The resolver at the back of a servo motor needs a lid that keeps out hose water and comes off for adjustment. Sizes in mm, from the joint with the motor's end bracket.

1. The bracket's spigot is 69.96 across and 5 long, with an O-ring round it.
2. M2.5 threads in the bracket at (±24.3, 33.5) and (±20.3, -36.3), y up.
3. The bracket's outline at the joint: 78.6 round, with side pads 31.4 wide, a top block 54.4 wide and a foot 46.4 wide, all reaching at least 39.7 from the axis.
4. Resolver and shaft end reach 29.5 back, within 37 across. Clamps, wires and an earth screw round them reach 26.1, within 62 across.
5. Two cable leads run rearward over the top, from 39.7 above the axis.
6. Body temperature -20 to 100 °C; IP65.
7. 8,000 a year.

Nothing loads this lid but its seal and the odd knock, so it is a plain cup that a two-part die can cast without slides. A380 gives it a stiff joint face.

The cup is 33 deep with a 2.4 mm floor, which leaves 1.1 mm behind the resolver. Its mouth is turned to 70 for the spigot, with a 0.5 mm chamfer so that the O-ring isn't cut going in. That leaves a wall of about 2.5 mm. Beyond the seat the room tapers by 1.5 degrees and the outside by 1, to leave the die.

A 2.2 mm flange follows the bracket's outline, a little inside it. Its top edge stays at 39.7, under the leads. The four 2.9 mm screw holes lie in the flange, outside the cup, so no screw passes into the sealed room. Four shallow pads stand on the cup's outside.

The model, in build123d:

```python
"""Rear cap."""

import math
from build123d import *

FRAME = 80
RIB_W = 47
RIB_R = 1.5
LEAD_IN = 0.5
CORE_DRAFT = 1.5
BRACKET_D = 79.2
PAD_W = 32
BLOCK_W = 55
CAP_SCREWS = [(side * x, y) for x, y in ((24.3, 33.5), (20.3, -36.3)) for side in (-1, 1)]
SPIGOT_L = 5
CAP_L = 33
CAP_D = 75
CAP_R = 2.2
CAP_DRAFT = 1
CAP_PADS = (26, 25)  # width of the flats at the sides, and of those at the top and bottom
CAP_PAD_AT = 37.9
CAP_PAD_FLANK = 55  # degrees
CAP_PAD_R = 3
CAP_BLEND = 0.8  # at its flange
CAP_FLANGE_T = 2.2
CAP_INSET = 0.6  # taken off the bracket's sizes before draft, for the flange; at the joint about 0.3 of it is left at most
CAP_BORE = 70
CAP_WALL = 2.4
M25 = (2.5, 8, 5, 2.1, 2.9)  # ISO 7045


def tan(angle):
    return math.tan(math.radians(angle))


def profile(points, radius=0, rounded=()):
    """Half the section of a turned shape; the corners whose numbers are listed are rounded."""
    with BuildSketch(Plane.XZ) as half:
        with BuildLine():
            Polyline(*[(d / 2, z) for d, z in points], close=True)
        make_face()
        if rounded:
            fillet([half.vertices().sort_by_distance((points[k][0] / 2, points[k][1], 0))[0] for k in rounded], radius)
    return half.sketch


CAP_SEAT = [(CAP_BORE + 2 * LEAD_IN, 0), (CAP_BORE, -1), (CAP_BORE, -SPIGOT_L - 0.5), (CAP_BORE - 1, -SPIGOT_L - 1)]
CAP_ROOM = [CAP_SEAT[-1], (CAP_BORE - 1 - 2 * tan(CORE_DRAFT) * (CAP_L - CAP_WALL - SPIGOT_L - 1), CAP_WALL - CAP_L), (0, CAP_WALL - CAP_L)]


def cap_flange():
    side = FRAME - 2 * CAP_INSET
    with BuildSketch() as flange:
        Circle(BRACKET_D / 2 - CAP_INSET)
        RectangleRounded(side, PAD_W - CAP_INSET, 1)
        RectangleRounded(BLOCK_W - CAP_INSET, (FRAME - CAP_INSET) / 2, 1, align=(Align.CENTER, Align.MIN))
        RectangleRounded(RIB_W - CAP_INSET, (FRAME - CAP_INSET) / 2, RIB_R, align=(Align.CENTER, Align.MAX))
    return flange.sketch


def cap_body():
    """A round cup with four blended pads on a thin flange, still solid."""
    with BuildPart() as body:
        with BuildSketch(Plane.XY.offset(-1)) as cup:
            Circle(CAP_D / 2)
            for angle, width in zip((90, 0), CAP_PADS):
                with PolarLocations(0, 2, angle):
                    with Locations((0, CAP_PAD_AT)):
                        Trapezoid(width + 2 * 8 / tan(CAP_PAD_FLANK), 8, CAP_PAD_FLANK, align=(Align.CENTER, Align.MAX))
            fillet(cup.vertices().filter_by(lambda v: min(abs(v.X), abs(v.Y)) > 1), CAP_PAD_R)
        extrude(amount=1 - CAP_L, taper=CAP_DRAFT)
        fillet(body.faces().sort_by(Axis.Z)[0].edges(), CAP_R)
        extrude(cap_flange(), amount=-CAP_FLANGE_T)
        fillet(body.faces().filter_by(Plane.XY).sort_by(Axis.Z)[1].inner_wires()[0].edges(), CAP_BLEND)
    return body.part


with BuildPart() as cap:
    add(cap_body())
    revolve(profile([*CAP_ROOM, (0, 0), *CAP_SEAT[:-1]], 2, (1,)), mode=Mode.SUBTRACT)
    with Locations(*CAP_SCREWS):
        Hole(M25[4] / 2, CAP_FLANGE_T)

result = cap.part
```
